- Sits inside a robot's round head, behind a side window. It stops the lamp lens from being pushed in and carries the lamp board.
- 200 a year, two to a head.
- Window: 58 × 88 mm with 10 mm corners, in a 3 mm shell whose outside is about 173 mm from the head's axis at the window's centre. The shell curves round the axis and rounds inward near the window's top.
- Lens: 57.8 × 87.8 mm, 3 mm thick, flush with the shell inside and out.
- Lamp board: 88 × 16 mm, 1.6 mm thick, upright, with two holes 80 mm apart for 2.9 × 9.5 mm thread-forming screws, centred on the window. Its front lies 148 mm from the axis.
- Load: a finger's push on the lens.
- The board's light must reach the lens.

The back of the shell curves both ways, and the holder has to lie against it. Sintering in PA12 gives that surface without a tool, and the posts come with it.

I make a frame 70 × 100 mm outside, so it laps 6 mm past the window all round for the bond. It is 2.9 mm thick and leaves 0.1 mm for adhesive. The opening is 52 × 70 mm. That puts a ledge behind the lens, 3 mm wide at the sides and 9 mm at top and bottom, and leaves the middle clear for light.

The deeper ledges also give the posts their place. Two 7 mm posts, 80 mm apart, run back from the frame to the board's plane. Each has a 2.3 mm hole, 8.6 mm deep, for a thread-forming screw. The gap of some 20 mm between board and lens lets the separate LEDs spread.

CAD program (CadQuery, mm):

```python
"""Ear holder. Bonded behind an ear's window, it is the lens's ledge and carries the lamp board.

z is the head's axis and points up; the window looks along -y, and its centre is at z = 1388.
"""

import cadquery as cq

WALL = 3
BOND = 0.1  # adhesive line
LAMP_HOLES = 80
HEAD_SEAM = 1321
CROWN_Z = 1492
CROWN = ((177, HEAD_SEAM, 0), (169, 1457, 66), (66, CROWN_Z, 60), (0, CROWN_Z, 0))
EAR_Z = 1388
EAR = (58, 88)
EAR_BOARD_AT = 148


def rounded(width, height, radius, start, end):
    """A rounded block around the window's axis."""
    return (
        cq.Workplane("XZ", origin=(0, -start, EAR_Z))
        .rect(width, height)
        .extrude(end - start)
        .edges("|Y")
        .fillet(radius)
    )


def bowl(inset=0):
    """The solid body within the outside of the head's shell, or inset from it."""
    points = [cq.Vector(r, z) for r, z, _ in CROWN]
    ways = [(b - a).normalized() for a, b in zip(points, points[1:])]
    points = [
        p + cq.Vector(-(a + b).y, (a + b).x) * (inset / (1 + a.dot(b)))
        for p, a, b in zip(points, [ways[0], *ways], [*ways, ways[-1]])
    ]
    outline = [(p.x, p.y) for p in points]
    profile = cq.Sketch().polygon([*outline, (0, outline[0][1]), outline[0]])
    for (r, z), (_, _, radius) in zip(outline, CROWN):
        if radius:
            corner = cq.selectors.NearestToPointSelector((r, z, 0))
            profile = profile.reset().vertices(corner).fillet(radius - inset)
    return cq.Workplane("XZ").placeSketch(profile.reset()).revolve(360, (0, 0, 0), (0, 1, 0))


def lamp_posts(places, length=45):
    """Posts for the screws of the lamp board."""
    board = cq.Workplane("XZ", origin=(0, -EAR_BOARD_AT, EAR_Z))
    posts = board.pushPoints(places).circle(7 / 2).extrude(length)
    bores = board.pushPoints(places).circle(2.3 / 2).extrude(8.6)
    return posts.cut(bores)


frame = rounded(EAR[0] + 12, EAR[1] + 12, 16, 100, 200).cut(
    rounded(EAR[0] - 6, EAR[1] - 18, 7, 100, 200)
)

result = (
    frame.cut(bowl(2 * WALL))
    .union(lamp_posts([(0, s * LAMP_HOLES / 2) for s in (-1, 1)]))
    .intersect(bowl(WALL + BOND))
)
```
